- Supports one corner of a drone's plastic tank from a landing leg.
- Datum: the point where the leg's axis crosses the plane of the tank's ledge.
- Leg: tube of 20 mm outside diameter, leaning 22° from upright, its foot outward. It has a level 4.5 mm cross hole, 6 mm up the leg from the datum.
- Tank: a flat ledge facing down, with an M4 threaded insert 44.7 mm inboard. The tank's size varies by 1 %; its inserts are nominally 314 mm apart across and 144 mm lengthwise.
- Load: the tank presses down with 200 N per corner in a hard landing.
- Crop chemicals and washing.
- 800 a year.

The lug joins a leaning tube to a level ledge. Its outline is the same through its whole 26 mm width, so it is milled from the side in 6061 and then bored at 22°.

The sleeve is 30 mm long with a 20.2 mm bore, which leaves 2.9 mm of wall, and one M4 bolt fixes it to the leg. A flat arm, 6 mm thick, reaches under the ledge, so the tank rests on it and the screw only keeps it there.

At the sleeve, 200 N x 33 mm = 6.6 N m. On a 26 x 6 mm section that is 42 MPa. Both corners there have 5.5 mm fillets.

One per cent moves an insert by up to 1.6 mm across and 0.7 mm lengthwise, 1.7 mm together. The 7.5 mm hole gives an M4 screw 1.75 mm each way, and a wide washer covers it.

CAD program (build123d, mm):

```python
"""Tank lug."""

import math
from build123d import *

def sin(degrees):
    return math.sin(math.radians(degrees))


def cos(degrees):
    return math.cos(math.radians(degrees))


def tan(degrees):
    return math.tan(math.radians(degrees))


ARM_Z = 525  # the centre lines of the drone's rotor arms over the ground
CLEAR = {3: 3.4, 4: 4.5, 5: 5.5, 6: 6.4}
PLATE_T = 3
CLAMP_H = 25
PLATE_Z = CLAMP_H + PLATE_T  # from there down to the underside of the body plate that carries the legs
LEG_D = 20
LEG_SPLAY = 22
GEAR_PLAY = 0.2
SKID_X = 314
FOAM_D = 28
SKID_Z = FOAM_D / 2
LEG_TOP_Z = ARM_Z - PLATE_Z
LEG_TOP_X = SKID_X - (LEG_TOP_Z - SKID_Z) * tan(LEG_SPLAY)
SOCKET_W = 26
GEAR_FILLET = 5.5
LUG_UP, LUG_DOWN, LUG_T, LUG_BOLT, LUG_X, LUG_TIP = 20, 10, 6, -6, 157, 10
LEDGE_Z = 292
LUG_HOLE = 7.5
UP = (Align.CENTER, Align.CENTER, Align.MIN)
CUT = Mode.SUBTRACT


def rod(d, z0, z1, mode=Mode.ADD):
    """A cylinder along z, from z0 to z1, at the present locations."""
    with Locations((0, 0, min(z0, z1))):
        Cylinder(d / 2, abs(z1 - z0), align=UP, mode=mode)


def down_leg(z):
    """How far down the leg, from the body plate that carries it, height z over the ground lies."""
    return (LEG_TOP_Z - z) / cos(LEG_SPLAY)


def leg_x(z):
    return LEG_TOP_X + down_leg(z) * sin(LEG_SPLAY)


def on_leg(along, across):
    """(x, y) of a point so far down the leg and so far outboard of its axis."""
    return (along * sin(LEG_SPLAY) + across * cos(LEG_SPLAY), -along * cos(LEG_SPLAY) + across * sin(LEG_SPLAY))


LEG_AXIS = Plane((0, 0, 0), x_dir=(0, 0, 1), z_dir=(*on_leg(1, 0), 0))  # the lug's y is up, and its x outboard
LUG_REACH = leg_x(LEDGE_Z) - LUG_X


def lug_outline():
    half, tip = SOCKET_W / 2, -LUG_REACH - LUG_TIP
    roots = [on_leg((depth - half * sin(LEG_SPLAY)) / cos(LEG_SPLAY), -half) for depth in (0, LUG_T)]
    with BuildSketch() as outline:
        Polygon((tip, 0), (tip, -LUG_T), roots[1], on_leg(LUG_DOWN, -half), on_leg(LUG_DOWN, half), on_leg(-LUG_UP, half), on_leg(-LUG_UP, -half), roots[0], align=None)
        fillet([outline.vertices().sort_by_distance((*root, 0))[0] for root in roots], GEAR_FILLET)
    return outline.sketch


with BuildPart() as lug:
    extrude(lug_outline(), SOCKET_W / 2, both=True)
    with Locations(LEG_AXIS):
        rod(LEG_D + GEAR_PLAY, -LUG_UP, LUG_DOWN, CUT)
    with Locations(on_leg(LUG_BOLT, 0)):
        rod(CLEAR[4], -SOCKET_W, SOCKET_W, CUT)
    with Locations(Plane((-LUG_REACH, 0, 0), z_dir=(0, -1, 0))):
        rod(LUG_HOLE, 0, LUG_T, CUT)

result = lug.part
```
